A stabiliser foot at each rear corner catches the truck if it leans. We need the rib that ties the foot's inner edge to the chassis. Datum: rear bulkhead, centreline and ground.

The foot's seat is a 20 mm plate with its underside at 72 mm. It runs from 231 to 345 mm behind the bulkhead, and its inner edge is 375 mm from the centreline. Above lies the ballast shelf, 117 to 137 mm high, which ends 338 mm back. The ballast slabs rest on it at 137 mm and overhang to 447 mm back. A rod that holds them screws into an M16 hole right through the shelf, 361.5 mm from the centreline and 280 mm back; the rod ends 1 mm above the shelf's underside.

The foot pushes up on the rib with as much as 7.5 kN. Nothing may hang lower than the foot pad's underside at 52 mm. Dust and grit are normal down there. Quantity: 120 a year.

I use one upright plate of 15 mm S235, laser-cut and welded to the seat's inner edge and the shelf. Its lower edge is at 72 mm, level with the seat's underside.

It runs from 215 to 385 mm behind the bulkhead, so it covers the seat's whole length. It meets the shelf's underside along 123 mm, of which the rod's hole takes up to 16 mm; 7.5 kN over 107 x 15 mm is only 5 MPa. The weld along the rib's inner face stops 10 mm short of that hole on either side, so that it doesn't run into the thread.

Behind the shelf the rib steps up by 20 mm, round the shelf's rear edge, to the 137 mm level. That step locates it for welding. It also gives the overhanging slabs a further 47 mm of support. The plate is flat, so one cut piece serves either side of the truck. Paint covers it after welding.

The model, in OpenSCAD:

```openscad
// Foot rib. y = 0 is the rear bulkhead, with -y behind it, and z = 0 is the ground; x = 0 is the plate's own face, which on the right side lies 360 from the centreline.

$fn = 96;

SKIRT_LOW = 137;
BAY_BACK = -338;
BALLAST_FLOOR_T = 20;
RIB_T = 15;
RIB_Y = [-385, -215];
PAD_Z = 52;
PAD_T = 20;

module foot_rib() {
    low = PAD_Z + PAD_T;
    under = SKIRT_LOW - BALLAST_FLOOR_T;
    rotate([90, 0, 90])
        linear_extrude(height = RIB_T)
            polygon([
                [RIB_Y[0], low],
                [RIB_Y[1], low],
                [RIB_Y[1], under],
                [BAY_BACK, under],
                [BAY_BACK, SKIRT_LOW],
                [RIB_Y[0], SKIRT_LOW]
            ]);
}

foot_rib();
```
